This is the swinging cutter of a rotary slope mower.

It must:
1. turn freely on a bush 20 mm in diameter and 4.5 mm long, between the underside of a rotating carrier and the bush's own 32 mm flange;
2. pivot 250 mm from the rotor's axis and cut a circle 800 mm across;
3. cut in a plane 20 mm below the carrier's underside, because the pivot bolt's head reaches down to 15 mm;
4. run at 2,280 rpm, stand out by its own pull, and fold back when it meets a stone;
5. keep its edge in sandy grass, and be cheap to replace. A machine carries two, and we build 500 machines a year.

Stones and sand ask for a hard plate that still bends, so the blade is cut from 4 mm wear steel of 450 HB. It needs no heat treatment afterwards.

A crank of 25° lowers the outer part by 15.5 mm, which puts the edges 5 mm below the bolt head. The bend starts beyond the bush's flange, so the blade lies flat at its pivot. The low outer part weighs about 0.13 kg and pulls 2.6 kN. In the 40 mm neck that makes 2,600 × 15.5 / 107 mm³ = about 380 MPa of bending, or about 450 MPa with the ramp's share and the direct pull, more than plain structural steel stands.

The 20.3 mm hole and the 4 mm thickness leave the blade free on its bush. It reaches 149 mm from the pivot, and its corners touch the 800 mm circle. The end widens to 56 mm. Both long edges are ground at 30° from above, so that each edge is the lowest line.

The model, in CadQuery:

```python
"""Blade."""

import math
import cadquery as cq

RIGHT, LEFT = -1, 1

CUT_W, CUT_Z, BLADE_T, BLADE_W, BLADE_R, BLADE_CRANK, BEVEL = 800, 100, 4, 56, 250, 25, 30
CARRIER_Z = 120
BLADE_L, BLADE_DROP = CUT_W / 2 - BLADE_R - 1, CARRIER_Z - 0.5 - BLADE_T - CUT_Z

BLADE_NECK, EDGE_X = 40, 80


def bends(*points):
    """Selects the bend edges that cross the blade at points (x, z)."""
    a, b = [cq.selectors.NearestToPointSelector((x, 0, z)) for x, z in points]
    return a + b


def blade_blank():
    """About its pivot; z = 0 is its underside there, on the bush's flange, 4.5 mm below the carrier's underside. The end is cranked down so that the edges are the lowest part of the rotor."""
    ramp, neck, half = BLADE_DROP / math.tan(math.radians(BLADE_CRANK)), BLADE_NECK / 2, BLADE_W / 2
    shift = BLADE_T * math.tan(math.radians(BLADE_CRANK / 2))
    under = [(-22, 0), (28, 0), (28 + ramp, -BLADE_DROP), (BLADE_L, -BLADE_DROP)]
    top = [
        (-22, BLADE_T),
        (28 + shift, BLADE_T),
        (28 + ramp + shift, BLADE_T - BLADE_DROP),
        (BLADE_L, BLADE_T - BLADE_DROP),
    ]
    sheet = (
        cq.Workplane("XZ")
        .polyline(under + top[::-1])
        .close()
        .extrude(half, both=True)
        .edges(bends(under[1], top[2]))
        .fillet(3 * BLADE_T)
        .edges(bends(top[1], under[2]))
        .fillet(4 * BLADE_T)
    )
    plan = [(-22, neck), (EDGE_X, neck), (EDGE_X + 8, half), (BLADE_L, half)]
    blank = (
        cq.Workplane("XY")
        .circle(10.15)
        .polyline(plan + [(x, -y) for x, y in plan[::-1]])
        .close()
        .extrude(30, both=True)
        .edges("|Z and <X")
        .fillet(neck - 1)
    )
    return sheet.intersect(blank)


half, rise = BLADE_W / 2, BLADE_T / math.tan(math.radians(BEVEL))
blade = blade_blank()
for s in (RIGHT, LEFT):
    bevel = (
        cq.Workplane("YZ")
        .workplane(offset=EDGE_X)
        .polyline([
            (s * half, -BLADE_DROP),
            (s * half, BLADE_T - BLADE_DROP),
            (s * (half - rise), BLADE_T - BLADE_DROP),
        ])
        .close()
        .extrude(BLADE_L)
    )
    blade = blade.cut(bevel)

result = blade
```
